Fill the port side of a deep-sea vehicle's roof, between the nose block and the docking uprights, with as much lift as fits. Depth is 2,500 m.

Datum: the frame's top, on the centre line, at the front face of the frame's front posts; x aft, y to port, z up.

- Room: x from 121 to 678 mm, narrowing to 640 mm between z = 520 and 600; y to 900; z to 734, the top of the uprights' docking pads. Below z = 215 an upright's foot takes up x > 653, y > 870. A matching block lies across the centre line.
- Two M16 hold-down rods at x = 555, y = 330 and 650, with 80 mm washers. Nothing may stand above the block.
- A vertical thruster's jet, 344 mm wide, rises at x = 307, y = 0. Its duct, 420 mm wide, stands 88 mm up.
- A thruster's foot stands 37 mm up, at x 193–393, y 520–600.
- A stern thruster at y = 650, z = 237 draws water along the flank.
- A 102 mm beacon stands at x = 134, y = 903, from z = 390. Its bracket has M8 screws at x = 240, z = 495 and 595. Its 7 mm lead runs down to the frame at x = 130–140.

Two a year.

At 25 MPa a hollow tank would need heavy walls, so the block is solid syntactic foam, 416 kg/m³. About 0.28 m³ lifts 0.28 × (1,025 − 416) = 170 kg. At two a year it is milled from a glued block, then painted.

It fills x = 147 to 673 mm and steps back to 628 mm at the top, clear of the uprights. The 26 mm slot behind the nose block takes the beacon's lead. It stops 6 mm short of the centre line, which leaves a 12 mm gap to its partner.

Water sets the large cuts. A 440 mm well leaves 10 mm round the thruster's duct and 48 mm round the jet. From x = 412 mm the flank runs inward at 15°, under a 230 mm radius, and leads water to the stern thruster.

The rods pass in 40 mm ways. Their washers sit in 90 mm recesses, 45 mm deep, so nuts stay below the top. A 45 mm deep relief clears the thruster's foot, and a 60 mm bay the beacon. Two 26 mm holes take bonded inserts for its screws, as foam holds no thread.

The part in build123d (millimetres):

```python
"""Port middle float.

Here z runs up from under the vehicle's skids, so the frame's top is at z = 1125, and y runs to starboard, so the block lies at negative y.
"""

import functools
import math
from build123d import *

X, Y, Z, ORIGIN = Vector(1, 0, 0), Vector(0, 1, 0), Vector(0, 0, 1), Vector(0, 0, 0)
HALF = 900  # half of the width
POST = 63.5
FRAME_LENGTH = 2140
FRAME_TOP = 1125
POSTS = (POST / 2, 555, 1428, FRAME_LENGTH - POST / 2)
LIFT_X = 930
FLOAT_TOP = 1850
FLOAT_EDGE = 12
FLOAT_GAP = 6
TAIL_END = 2435
MIDDLE_SIDE = ((147, FRAME_TOP), (673, FRAME_TOP), (673, 1645, 60), (628, 1715, 60), (628, FLOAT_TOP, 24), (147, FLOAT_TOP))
SCOOP_X, SCOOP_ANGLE, SCOOP_TOP, SCOOP_R = 412, 15, 1600, 230
BEACON_X, BEACON_BAY = 134, (140, 60, 1350)  # width, depth, floor
WELL_D, COLUMN_WAY = 440, 140
FOOT_RELIEF, FOOT_RELIEF_H = (-210, 130, -70, 50, 55), 45
ROD_Y = (330, 650)
ROD_WAY = 40
ROD_SINK = (90, 45)
BEAM_RODS = (ROD_Y, ROD_Y, ROD_Y[:1], ROD_Y[:1])
RODS = [(x, y) for x, row in zip(POSTS, BEAM_RODS) for y in row]
INSERT_D = 26
INSERT_L = 40
WING_Z = 1670
WING_SCREWS = ((106, -50), (106, 50))
FOOT = 275
FOOT_T = 25.4
LATERAL_Y = -585
BOW_LATERAL_X = (POSTS[0] + POSTS[1]) / 2
WELLS = (POSTS[0] + FOOT, POSTS[2] + FOOT)
UMBILICAL_X = 1260


def seat(at=ORIGIN, way=Z, x=None):
    """A place whose z points along way."""
    return Plane(origin=at, z_dir=way, x_dir=x).location


def path(points, closed=False):
    """Straight edges through points, with an arc at each corner that has a radius."""
    turns = []
    for k, point in enumerate(points):
        here = Vector(*point[:2])
        if len(point) == 2:
            turns.append((here,))
            continue
        back, on = ((Vector(*points[i % len(points)][:2]) - here).normalized() for i in (k - 1, k + 1))
        half, r = math.acos(back.dot(on)) / 2, point[2]
        turns.append((here + back * r / math.tan(half), here + (back + on).normalized() * (r / math.sin(half) - r), here + on * r / math.tan(half)))
    return linked(turns, closed)


def linked(turns, closed):
    edges = []
    for k, turn in enumerate(turns):
        if len(turn) == 3:
            edges.append(Edge.make_three_point_arc(*turn))
        if closed or k + 1 < len(turns):
            edges.append(Edge.make_line(turn[-1], turns[(k + 1) % len(turns)][0]))
    return Wire(edges)


def outline(points):
    return Face(path(points, closed=True))


def oblong(x0, x1, y0, y1, r=0):
    return outline([(x, y, r) if r else (x, y) for x, y in ((x0, y0), (x1, y0), (x1, y1), (x0, y1))])


def pad(sketch, start, end, plane=Plane.XY, mode=Mode.ADD):
    extrude(plane.offset(start) * sketch, end - start, dir=plane.z_dir, mode=mode)


def pocket(sketch, start, end, plane=Plane.XY):
    pad(sketch, start, end, plane, Mode.SUBTRACT)


def bosses(d, spots, way, length, mode=Mode.ADD):
    with Locations(*[seat(spot, way) for spot in spots]):
        Cylinder(d / 2, length, align=(Align.CENTER, Align.CENTER, Align.MIN), mode=mode)


def drilled(d, spots, way, depth):
    bosses(d, spots, way, depth, Mode.SUBTRACT)


def rim(part, axis=Axis.Z, end=-1):
    """The outer edges of the last face along an axis."""
    return part.faces().filter_by(axis).sort_by(axis)[end].outer_wire().edges()


def float_blank(side_view):
    """A block of that side view, rounded along the top and the aft end of its flank."""
    with BuildPart() as blank:
        pad(outline(side_view), FLOAT_GAP, HALF, Plane.XZ)
        flank = rim(blank, Axis.Y, 0)
        fillet([e for e in flank if e.center().Z > FRAME_TOP + 1 and e.center().X > MIDDLE_SIDE[0][0] + 1], FLOAT_EDGE)
    return blank.part


def float_ways():
    """The scoop toward the stern thruster, the beacon's bay, the wells, and the ways for rods, a lifting column and the umbilical.

    Those that lie fore or aft of this block are for other blocks, and cut nothing here.
    """
    run = X.rotate(Axis.Z, SCOOP_ANGLE)
    scoop = outline([(0, FRAME_TOP - 10), (0, SCOOP_TOP, SCOOP_R), (-HALF, SCOOP_TOP), (-HALF, FRAME_TOP - 10)])
    pocket(scoop, -100, TAIL_END, Plane(origin=(SCOOP_X, -HALF, 0), x_dir=Z.cross(run), z_dir=run))
    wide, deep, floor = BEACON_BAY
    pocket(oblong(BEACON_X - wide / 2, BEACON_X + wide / 2, floor, FLOAT_TOP + 20, 9), HALF - deep, HALF, Plane.XZ)
    for d, xs in ((WELL_D, WELLS), (COLUMN_WAY, [LIFT_X, UMBILICAL_X])):
        drilled(d, [(x, 0, FLOAT_TOP) for x in xs], -Z, FLOAT_TOP)
    rods = [(x, -y, FLOAT_TOP) for x, y in RODS]
    drilled(ROD_WAY, rods, -Z, FLOAT_TOP)
    drilled(ROD_SINK[0], rods, -Z, ROD_SINK[1])
    drilled(INSERT_D, [(BEACON_X + s * u, -HALF, WING_Z + v) for u, v in WING_SCREWS for s in (-1, 1)], Y, INSERT_L)


def foot_relief(x):
    """Room over a lateral thruster's foot."""
    pocket(Pos(x, LATERAL_Y + FOOT_T) * oblong(*FOOT_RELIEF), FRAME_TOP, FRAME_TOP + FOOT_RELIEF_H)


@functools.cache
def make_port_middle_float():
    with BuildPart() as middle:
        add(float_blank(MIDDLE_SIDE))
        float_ways()
        foot_relief(BOW_LATERAL_X)
    return middle.part


result = make_port_middle_float()
```
